An ignition pickup senses a raised strip on a flywheel. This part mounts it on the engine and returns the magnet's flux from the front of the pickup to the back of the magnet.

Datum: midpoint between the mounting screws; x through both, y toward the flywheel.
- Two M5 pan-head screws, 32 mm apart, on 9 mm bosses.
- The strip passes at y = 7.5. The pole pin, 4 mm thick on x = 0, ends at y = 6.8; the gap must be adjustable by about 0.3 mm each way.
- Disc magnet, 6 mm across, rear face at y = -9.8.
- The coil's bobbin is 14 mm wide from y -5.6 to -2.9 and 11 mm wide at y 3.9 to 4.8. Leave at least 1.5 mm for plastic beside it.
- A plastic body, 28 mm wide at the back and ending at y = -13.5, is moulded round the inner portion.
- Oil mist, 130 °C.
- 20,000 a year.

Mount and flux return can be one flat steel blank, with no joint in the magnetic path and no bend to hold to tolerance. It is 1.5 mm DC01, pierced, blanked and zinc plated.

Behind the magnet runs a yoke 2.6 mm deep, whose edge touches the disc. Two legs, 3.1 mm wide, pass the bobbin 2.5 mm clear and end in jaws that reach in to x = ±7.4 beside the pole. The flux crosses from strip to jaws there, and 1.9 mm is left for plastic beside the front of the bobbin.

The ears have a 6 mm radius. One has a round 5.4 mm hole; the other has a slot of the same width, 6.2 mm long toward the flywheel. The screw can shift 0.6 mm each way in the slot, and the pole, halfway between the screws, moves 0.3 mm. Corners are rounded 0.75 mm.

The model, in CadQuery:

```python
"""Pickup bracket."""

import math
import cadquery as cq

EAR_PITCH, EAR_R, EAR_HOLE, EAR_SLOT, EAR_SLOPE, BRACKET_T = 32, 6, 5.4, 6.2, 9, 1.5  # for M5 pan-head screws (ISO 7045) on 9 mm bosses; the slot sets the gap
JAW_X, JAW_Y, LEG_X, YOKE_Y = 7.4, -0.6, (9.5, 12.6), -12.4  # the bracket inside the body
POLE_HEAD = (5.6, 1.2)
MAGNET_L = 3
BOBBIN_Y = (-5.6, 4.8)
MAGNET_Y = BOBBIN_Y[0] - POLE_HEAD[1] - MAGNET_L


def make_pickup_bracket():
    slope = math.radians(EAR_SLOPE)
    tangent = (EAR_PITCH / 2 - EAR_R * math.sin(slope), EAR_R * math.cos(slope))
    jaw_y = tangent[1] - (tangent[0] - JAW_X) * math.tan(slope)
    half = (
        cq.Workplane("XY")
        .workplane(offset=-BRACKET_T / 2)
        .moveTo(0, YOKE_Y)
        .lineTo(LEG_X[1], YOKE_Y)
        .lineTo(LEG_X[1], -EAR_R)
        .lineTo(EAR_PITCH / 2, -EAR_R)
        .threePointArc((EAR_PITCH / 2 + EAR_R, 0), tangent)
        .lineTo(JAW_X, jaw_y)
        .lineTo(JAW_X, JAW_Y)
        .lineTo(LEG_X[0], JAW_Y)
        .lineTo(LEG_X[0], MAGNET_Y)
        .lineTo(0, MAGNET_Y)
        .close()
        .extrude(BRACKET_T)
        .edges("|Z")
        .edges(cq.selectors.BoxSelector((1, YOKE_Y - 1, -BRACKET_T), (LEG_X[1] + 0.1, EAR_R, BRACKET_T)))
        .fillet(BRACKET_T / 2)
    )
    return (
        half.mirror("YZ", union=True)
        .faces(">Z")
        .workplane(origin=(0, 0, 0))
        .moveTo(EAR_PITCH / 2, 0)
        .circle(EAR_HOLE / 2)
        .moveTo(-EAR_PITCH / 2, 0)
        .slot2D(EAR_SLOT, EAR_HOLE, 90)
        .cutThruAll()
    )


result = make_pickup_bracket()
```
